At the rear of a small tracked vehicle the track turns round a free wheel. Design that wheel. The track's middle plane is the datum, with outboard positive.

The loop length calls for a running diameter of 31 mm. The track's inside is flat, with two rows of round bosses, 3.8 mm in diameter and 1.3 high, centred 5.1 mm either side of the middle; they should keep the track on the wheel.

The wheel turns together with a plain steel axle, 3 mm +0/−0.03 before a 3 µm plating, whose end is at +6. It has to stay on without any fastener and is fitted by hand with a light hammer. A fixed bracket face at −15.5 must limit side play to about 0.3 mm. Outboard, stay inside the track's edge at +9.2.

A held track loads the wheel with 48 N; speed is about 60 rpm, indoors. Yearly quantity: 100,000.

Polypropylene can stretch over a plain axle without cracking, so a push fit replaces any fastener. The bore is 2.92 ± 0.035 mm over an 8 mm grip, tight by 0.02 to 0.12 mm, at most 4.2% stretch. Inboard of the grip the bore opens with draft, which eases both moulding and fitting. Its closed end at +6 sets how far the axle goes in.

The tread is 31 mm in diameter and 6 wide. It fits between the bosses with 0.2 mm each side. Lower shoulders, 28 mm in diameter, widen the rim to 11 mm and clear the bosses by 0.2 mm.

A long inner hub reaches to −15.2, so it meets the bracket after 0.3 mm of play and no washer is needed. The web is 1.5 mm thick and the rim 1.4 at the shoulders, but 2.9 under the tread, which may sink a little. The hub is thicker still, 3.1 to 3.5 round the grip, so it cools last and may sink too. Three 4 mm holes pierce the web. The mould opens along the axle and needs no slides.

The part in CadQuery (millimetres):

```python
"""Idler."""

from math import dist, radians, tan
import cadquery as cq

TRACK_Y = 44
SHAFT_D = 3
SHAFT_L = 100
WHEEL_BORE, WHEEL_GRIP = SHAFT_D - 0.08, 8  # push fit of the PP hubs on plain shafts, and its length; the rest of the bore has draft
DRAFT = 0.6
LEAD_IN = 0.3
TREAD_W, TREAD_EDGE, WHEEL_W, SHOULDER, WHEEL_RIM_T = 6, 0.25, 11, 1.5, 1.4
IDLER_D, IDLER_WEB, IDLER_HUB_D, IDLER_HUB_OUT = 31, (1, 2.5), 8.4, 7.6
IDLER_NECK, IDLER_STEP_D, IDLER_STEP = (8.4, 6.4), 10, 3
IDLER_HOLE_R, IDLER_HOLE_D = 8.6, 4
DIMPLE_D, DIMPLE_DEPTH, BEAD_D, BEAD_H = 3, 0.3, 5, 0.25
HUB_CAP_L, HUB_STEP = 1.5, 0.4  # the outer hub widens by a step behind its cap
BORE_END = SHAFT_L / 2 - TRACK_Y  # floor of each wheel's bore, outboard of the track's middle
END_FLOAT = 0.3
BRACKET_Y = 28.5


def lean(height):
    """What the draft takes off a wall of that height."""
    return abs(height) * tan(radians(DRAFT))


def wheel_section(diameter, web, hub_d, hub_out, neck):
    """Half section of a plain wheel; neck is the inner hub's outline, from its end to the web."""
    tread, shoulder = diameter / 2, diameter / 2 - SHOULDER
    inside, half, slope = shoulder - WHEEL_RIM_T, WHEEL_W / 2, 0.1
    end, face, grip = neck[0][1], hub_out - BEAD_H, BORE_END - WHEEL_GRIP
    mouth = WHEEL_BORE / 2 + lean(grip - end)
    points = [(0, BORE_END), (WHEEL_BORE / 2, BORE_END), (WHEEL_BORE / 2, grip), (mouth, end + LEAD_IN), (mouth + LEAD_IN, end), *neck,
              (inside - slope, web[0]), (inside, -half), (shoulder - slope / 2, -half), (shoulder, -TREAD_W / 2),
              (tread - slope / 2, -TREAD_W / 2), (tread, 0), (tread - slope / 2, TREAD_W / 2),
              (shoulder, TREAD_W / 2), (shoulder - slope / 2, half), (inside, half), (inside - slope, web[1]),
              (hub_d / 2 + HUB_STEP + slope, web[1]), (hub_d / 2 + HUB_STEP, face - HUB_CAP_L), (hub_d / 2 + slope / 2, face - HUB_CAP_L),
              (hub_d / 2, face), (BEAD_D / 2 + BEAD_H, face), (BEAD_D / 2, hub_out),
              (DIMPLE_D / 2 + DIMPLE_DEPTH, hub_out), (DIMPLE_D / 2, hub_out - DIMPLE_DEPTH), (0, hub_out - DIMPLE_DEPTH)]
    section = cq.Wire.makePolygon([cq.Vector(*p) for p in points], close=True)
    section = section.fillet2D(0.45, [v for v in section.Vertices() if abs(abs(v.Y) - half) < 0.01 and v.X > inside - slope
                                      or dist((v.X, v.Y), (hub_d / 2, face)) < 0.01])
    section = section.fillet2D(TREAD_EDGE, [v for v in section.Vertices() if v.X > shoulder + 0.5 and abs(v.Y) > 1])
    return cq.Sketch().face(section)


end = BRACKET_Y + END_FLOAT - TRACK_Y
neck = [(IDLER_NECK[1] / 2, end), (IDLER_NECK[0] / 2, -IDLER_STEP), (IDLER_STEP_D / 2 - 0.1, -IDLER_STEP + 0.5), (IDLER_STEP_D / 2, IDLER_WEB[0])]
idler = (
    cq.Workplane("XZ")
    .placeSketch(wheel_section(IDLER_D, IDLER_WEB, IDLER_HUB_D, IDLER_HUB_OUT, neck))
    .revolve(360, (0, 0, 0), (0, 1, 0))
    .copyWorkplane(cq.Workplane("XY", origin=(0, 0, IDLER_HUB_OUT)))
    .polarArray(IDLER_HOLE_R, 0, 360, 3)
    .hole(IDLER_HOLE_D)
)

result = idler
```
